- Stands on the side of a servo motor's housing and carries its power socket, with room to join the leads. IP65; part of the protective earth path.
- Datum: centre of the base on the housing's flat strip, x across the motor, y along it.
- Housing: strip 60 wide; M4 threads at (±12, ±5), an earth thread M4 at (-8, 12.3), an 18 mm hole at the centre for three 3.2 mm leads in a bush.
- Gasket on the strip: 40 square with a 33 square opening, 2 thick, to be squeezed to 1.6.
- Socket: size 28, flange 40 square, M3 screws 32 x 32, on a gasket 0.85 thick when squeezed. Its sleeved solder cups reach 13 mm behind the flange.
- A ring lug for the earth lead must lie on bare metal inside.
- Socket flange at most 25 mm above the strip.
- 3,000 a year.

It is a small open box with bosses in its corners, so it is die-cast in A380 and faced on both sides.

The box is 41 square, just over the socket's flange, and 19 high. The sleeved cups then end about 3 mm above the 4 mm floor, and the leads have room to bend. The well is 35 square. A boss in each corner takes a blind M3 thread, so those screws open no leak.

Underneath, a land 32 square stands 1.6 mm below the rest. It meets the housing metal to metal, sets the gasket's squeeze and gives the earth path a firm contact. The gasket lies round it.

All M4 screws go through the floor inside the gasket and need no seals of their own. The earth screw has its own hole, so the lug stays clamped whatever happens to the other four.

The part in build123d (millimetres):

```python
"""Socket base."""

import functools
import math
from build123d import *

STOCK = 0.5
DRAFT = 1.5
BASE_GAP = 1.6
TAP_DRILL = {3: 2.5, 4: 3.3, 8: 6.8}
CLEAR = {3: 3.4, 4: 4.5, 8: 9}
SMALL_TAP, SMALL_DRILL = 8.5, 11  # depths of thread and drill; the blind M3 holes are made 1 shallower
WELL_W = 35
WELL_BOSS_D = 7
SOCKET_R = 4
SOCKET_HOLES = 32
BASE_W = 41
BASE_H = 19
BASE_FLOOR = 4
LAND_W = 32
LEAD_HOLE = 18
BASE_SCREWS = (24, 10)
EARTH_AT = (-8, 12.3)
ON_BASE = (Align.CENTER, Align.CENTER, Align.MIN)


def lean(height, degrees=DRAFT):
    return abs(height) * math.tan(math.radians(degrees))


def grid(across, along):
    return [(i * across / 2, j * along / 2) for i, j in ((1, 1), (-1, 1), (-1, -1), (1, -1))]


SOCKET_SCREWS = grid(SOCKET_HOLES, SOCKET_HOLES)


def outline(corners, plane=Plane.XZ):
    """A face through corners (u, v) or (u, v, radius); on XZ it is half the section of a round piece."""
    points, ends, edges = [Vector(*corner[:2]) for corner in corners], [], []
    for k, corner in enumerate(corners):
        here, back, on = points[k], (points[k - 1] - points[k]).normalized(), (points[(k + 1) % len(points)] - points[k]).normalized()
        tangent = corner[2] / math.tan(math.radians(back.get_angle(on)) / 2) if len(corner) > 2 else 0
        ends.append((here + back * tangent, here + on * tangent))
        if tangent:
            edges.append(Edge.make_tangent_arc(ends[k][0], -back, ends[k][1]))
    edges += [Edge.make_line(ends[k - 1][1], ends[k][0]) for k in range(len(ends))]
    return plane * Face(Wire(edges))


def tapped(size, thread, drilled):
    """Half the section of a blind tapped hole that goes down from z = 0."""
    core = TAP_DRILL[size] / 2
    return [(0, 0), (size / 2, 0), (size / 2, -thread), (core, -thread), (core, -drilled), (0, -drilled - lean(core, 20))]


@functools.cache
def tapped_hole(size, thread, drilled):
    with BuildPart() as hole:
        revolve(outline(tapped(size, thread, drilled)), Axis.Z)
    return hole.part


def socket_well(face, depth):
    """The room under a socket, between the bosses of its screws."""
    with BuildPart() as well:
        with BuildSketch(face) as mouth:
            Rectangle(WELL_W, WELL_W)
            with Locations(*SOCKET_SCREWS):
                Circle(WELL_BOSS_D / 2, mode=Mode.SUBTRACT)
            fillet(mouth.vertices(), 2.5)
        extrude(amount=-depth, taper=2)
    return well.part


def base_outline(width, z, top):
    """A square that narrows with its draft below top."""
    inset = lean(top - z)
    return outline([(x, y, SOCKET_R - inset) for x, y in grid(width - 2 * inset, width - 2 * inset)], Plane.XY.offset(z))


@functools.cache
def socket_base_casting():
    top = BASE_H + STOCK
    with BuildPart() as casting:
        loft([base_outline(BASE_W, BASE_GAP, top), base_outline(BASE_W, top, top)], ruled=True)
        loft([base_outline(LAND_W, -STOCK, BASE_GAP), base_outline(LAND_W, BASE_GAP, BASE_GAP)], ruled=True)  # the land limits the gasket's squeeze
        add(socket_well(Plane.XY.offset(top), top - BASE_FLOOR), mode=Mode.SUBTRACT)
        with Locations((0, 0, -STOCK)):
            Cone(LEAD_HOLE / 2, LEAD_HOLE / 2 + 0.3, BASE_FLOOR + STOCK, align=ON_BASE, mode=Mode.SUBTRACT)
    return casting.part


with BuildPart() as base:
    add(socket_base_casting())
    Box(2 * BASE_W, 2 * BASE_W, BASE_H, align=ON_BASE, mode=Mode.INTERSECT)
    with Locations(*[(x, y, BASE_H) for x, y in SOCKET_SCREWS]):
        add(tapped_hole(3, SMALL_TAP - 1, SMALL_DRILL - 1), mode=Mode.SUBTRACT)
    with Locations(*[(x, y, BASE_FLOOR) for x, y in (*grid(*BASE_SCREWS), EARTH_AT)]):
        Hole(CLEAR[4] / 2, BASE_FLOOR)

result = base.part
```
